Between a terminal's M4 screw and the cable sits this piece: it spreads the thrust of about 3.8 kN, closes the cable entry above the conductor, and rises again with the screw. The screw's thread is 8.8 mm long from the tip; above it come a neck 3.2 mm across and 0.8 mm long, then a 3.55 mm shank. The screw passes through the 2.4 mm thick roof of a fixed steel cage that is 6.9 mm wide inside and ends 4.2 mm from the screw's axis, on the cable side; the case's wall stands 5.3 mm from the axis at its nearest. Across the cage's width, the screw's axis lies 0.4 mm off the middle. The stroke is 6.6 mm, and 300,000 pieces are needed a year.

One strip of 0.5 mm steel, bent into a C around the cage's roof, does all three jobs. The die pierces the fork first, then bends foot and fork up from the back.

The foot is 6.2 mm wide, free in the 6.9 mm cage, and lies under the screw's tip. The back passes 0.4 mm outside the cage's end and at least 0.2 mm inside the case's wall. As the foot goes down, the back follows and shuts the space above the cable.

The fork's slot is 3.55 mm wide. Its middle lies 0.15 mm beside the screw's axis, because the stirrup sits only 0.25 mm off the cage's middle, which leaves the foot 0.1 mm from the nearer wall. It slips over the 3.2 mm neck, and the 4 mm thread below catches it by about 0.1 mm on one side and 0.4 mm on the other, and lifts it. Foot and fork are 9.04 mm apart inside; less the 2.4 mm roof, that gives the 6.6 mm stroke.

It is hardened to 38 HRC with a thin case, so that the turning tip does not dig in, then zinc plated.

CAD program (FreeCAD, mm):

```python
"""Stirrup. Its foot presses the cable, its back shuts the entry above it, its fork rides on the screw's neck."""

import FreeCAD as App
import Part
from FreeCAD import Vector

OPENING = 6.9
CLAMP_TRAVEL = 6.6
CAGE_T = 1.2
CAGE_L = 8.4
LAP_GAP = 0.04
TONGUE_T = 1.2
SILL = CAGE_T + TONGUE_T
LINTEL = SILL + OPENING
STIRRUP_T, STIRRUP_R, STIRRUP_W, STIRRUP_FOOT, STIRRUP_FORK, STIRRUP_SLOT = 0.5, 0.4, 6.2, 3.6, 2.8, 3.55
ROOF = LINTEL + STIRRUP_T
CAGE_H = ROOF + 2 * CAGE_T + LAP_GAP
STIRRUP_H = CAGE_H + CLAMP_TRAVEL - ROOF

STIRRUP_BACK = CAGE_L / 2 + STIRRUP_R + STIRRUP_T / 2


def line(x1, y1, x2, y2):
    """A straight edge of the strip's outline."""
    z = -STIRRUP_W / 2
    return Part.makeLine(Vector(x1, y1, z), Vector(x2, y2, z))


def bend(x, y, radius, start):
    """A quarter turn of the strip's outline about (x, y)."""
    return Part.makeCircle(radius, Vector(x, y, -STIRRUP_W / 2), Vector(0, 0, 1), start, start + 90)


# A bent strip, its width about z = 0
inside = STIRRUP_BACK - STIRRUP_T / 2
outside = STIRRUP_BACK + STIRRUP_T / 2
bend_x = inside - STIRRUP_R
low, high = STIRRUP_R, STIRRUP_H - STIRRUP_R
top = STIRRUP_H + STIRRUP_T

outline = Part.Wire([
    line(-STIRRUP_FOOT, -STIRRUP_T, bend_x, -STIRRUP_T),
    bend(bend_x, low, STIRRUP_R + STIRRUP_T, 270),
    line(outside, low, outside, high),
    bend(bend_x, high, STIRRUP_R + STIRRUP_T, 0),
    line(bend_x, top, -STIRRUP_FORK, top),
    line(-STIRRUP_FORK, top, -STIRRUP_FORK, STIRRUP_H),
    line(-STIRRUP_FORK, STIRRUP_H, bend_x, STIRRUP_H),
    bend(bend_x, high, STIRRUP_R, 0),
    line(inside, high, inside, low),
    bend(bend_x, low, STIRRUP_R, 270),
    line(bend_x, 0, -STIRRUP_FOOT, 0),
    line(-STIRRUP_FOOT, 0, -STIRRUP_FOOT, -STIRRUP_T),
])
strip = Part.Face(outline).extrude(Vector(0, 0, STIRRUP_W))

# The fork's slot, open at the fork's end; its round end is centred on the strip's width, 0.15 mm beside the screw's axis
r = STIRRUP_SLOT / 2
a = Vector(-4, STIRRUP_H, -r)
b = Vector(0, STIRRUP_H, -r)
c = Vector(0, STIRRUP_H, r)
d = Vector(-4, STIRRUP_H, r)
slot_outline = Part.Wire([
    Part.makeLine(a, b),
    Part.Arc(b, Vector(r, STIRRUP_H, 0), c).toShape(),
    Part.makeLine(c, d),
    Part.makeLine(d, a),
])
slot = Part.Face(slot_outline).extrude(Vector(0, STIRRUP_T, 0))

result = strip.cut(slot)
Part.show(result)
```
